- Lifts one corner of a cargo quadcopter; turns anticlockwise seen from above.
- Class: 250 mm across, 127 mm pitch. The next rotor's axis is 294 mm away.
- Shaft: 4.98 mm ground seat, standing 15 mm above a 14 mm flat that drives the hub by friction. An M5 flange nut, 6 mm high and 11.8 mm across, clamps from above; the shaft's thread starts 6 mm above the flat.
- Duty: 12 N at about 8,000 rpm in hover, up to 40 N at full throttle.
- Imbalance shakes the arm; 0.2 g mm is the limit.
- Grass strikes, -10 to 40 °C. Customers replace it themselves.
- 2,000 a year, plus spares.

To hover at 8,000 rpm within 250 mm I need blade area, so there are three blades; two of the same chord would need about a fifth more speed. From 48 mm radius outward the twist follows the 127 mm pitch, from 23 degrees down to about 9 at the tip.

Thickness falls from over 4 mm near the hub to 1.1 mm at the tip. At 32 mm radius, a third of full thrust acts some 58 mm further out: 13 x 58 = 754 N mm on a section 22.5 mm wide and 2.6 mm thick. Tapered to its edges, it has a modulus of some 11.5 mm³, so the stress is about 66 MPa. Glass-filled nylon carries that and survives grass.

Such twisted blades want injection moulding. The trailing edge is 0.4 mm thick, and the hub is 14 mm across, matching the flat, and 8 mm high, which leaves room for the nut. The bore is moulded at 4.6 mm and reamed to 5 mm, because a moulded hole would not centre well enough. Balancing on a mandrel follows.

CAD program (build123d, mm):

```python
"""Propeller CCW."""

import functools
import math
from build123d import *

SHAFT_D = 5
HUB_D, HUB_H, BLADES, TRAILING_EDGE, CAMBER = 14, 8, 3, 0.4, 0.035
HUB_BORE, HUB_CORE = SHAFT_D, 4.6  # the bore as reamed, H7 for the 5 mm propeller shaft, and as moulded
AEROFOIL = [(0, 0), (0.06, 0.64), (0.25, 0.99), (0.56, 0.8), (1, 0)]  # share of the chord and of the thickness, from the round nose back
BLADE = [(4, 5.2, 5.2, 3.6, 8, 4.4), (11, 5.8, 6.2, 3.4, 20, 4.2), (20, 7.5, 9, 2.9, 27, 3.4), (32, 10, 12.5, 2.1, 27, 2.6), (48, 11, 13.5, 2.6, 23, 2.2),
         (66, 10.5, 13, 3.5, 17, 1.9), (85, 8.5, 12, 4.2, 13.4, 1.7), (103, 6, 10.5, 4.7, 11, 1.5), (116, 3.2, 9.3, 5, 10, 1.3), (124.8, -1, 7, 5.2, 9.2, 1.1)]
UP = (Align.CENTER, Align.CENTER, Align.MIN)
DOWN = (Align.CENTER, Align.CENTER, Align.MAX)


def chord_height(row, y):
    """Height of the blade's mean line, y ahead of its axis."""
    _, ahead, behind, height, pitch, _ = row
    s = (ahead - y) / (ahead + behind)
    return height + y * math.tan(math.radians(pitch)) + 4 * CAMBER * (ahead + behind) * s * (1 - s)


def blade_section(row, hand):
    """One curve from the trailing edge, over the back, round the nose and along the face."""
    radius, ahead, behind, _, _, thick = row
    points, steps = [], []
    for side, stations in ((-1, AEROFOIL[:0:-1]), (1, AEROFOIL)):
        for s, full in stations:
            y = ahead - s * (ahead + behind)
            points.append(Vector(radius, hand * y, chord_height(row, y) - side * (full * thick + s * (1 - full) * TRAILING_EDGE) / 2))
            steps.append(1 + side * math.sqrt(s))
    return Face(Wire([Edge.make_spline(points, parameters=steps), Edge.make_line(points[-1], points[0])]))


@functools.cache
def propeller_moulding(hand):
    with BuildPart() as blade:
        loft([blade_section(row, hand) for row in BLADE])
    with BuildPart() as prop:
        with Locations((0, 0, HUB_H / 2)):  # drafted both ways from the middle
            Cone(HUB_D / 2, HUB_D / 2 - 0.07, HUB_H / 2, align=UP, rotation=(0, 0, 60))
            Cone(HUB_D / 2 - 0.07, HUB_D / 2, HUB_H / 2, align=DOWN, rotation=(0, 0, 60))
        with PolarLocations(0, BLADES):
            add(blade.part)
        Hole(HUB_CORE / 2)
    return prop.part


hand = 1

with BuildPart() as prop:
    add(propeller_moulding(hand))
    Hole(HUB_BORE / 2)

result = prop.part
```
